Four insulated cores enter a motor's aluminium frame through a milled window, whose edges would cut them while they are drawn in and soldered. Design the lining.
- Window: 6.6 x 11.6 mm, corner radius 2.5 mm.
- Wall: flat outside, round inside, so it is 1.5 mm thick at the middle of the long way and 2.1 mm at its ends.
- Cores: 1.5 mm each, side by side, 6.3 mm wide together.
- A gasketed outlet closes over the window, so nothing may stand out of the outer face.
- It must stay put by itself until resin is cast against it from inside; after that the cores no longer move.
- 30,000 a year.

A soft ring that is pushed in by hand does this, so I mould it in NBR. It only has to guard the cores until the resin holds them, so a dearer heat-proof rubber isn't needed.

The outside is 6.8 x 11.8 mm, 0.1 mm larger than the window on every side, and the rubber's own squeeze holds it. The wall is 0.9 mm thick, which leaves an opening of 5 x 10 mm for a row of cores 6.3 mm wide.

The depth follows from the round inside of the frame. At 2.4 mm the lining passes the thickest edge by 0.3 mm and the thinnest by 0.9 mm, so no core can bend round bare metal. It is a plain sleeve without a collar, because a collar would stand out under the outlet.

The model, in build123d:

```python
"""Power grommet."""

from build123d import *

PLAY = 0.1
WINDOW_W = 11.6
WINDOW_L = 6.6
WINDOW_R = 2.5
GROMMET_WALL, WINDOW_LINED = 0.8, 2.4  # the grommet stands past the window's inner edge all round


def opening(length, width, radius, inset):
    with BuildSketch() as outline:
        RectangleRounded(length - 2 * inset, width - 2 * inset, radius - inset)
    return outline.sketch


hole = (WINDOW_L, WINDOW_W, WINDOW_R)
deep = WINDOW_LINED

with BuildPart() as liner:
    extrude(opening(*hole, -PLAY), -deep)
    extrude(opening(*hole, GROMMET_WALL), -deep, mode=Mode.SUBTRACT)

result = liner.part
```
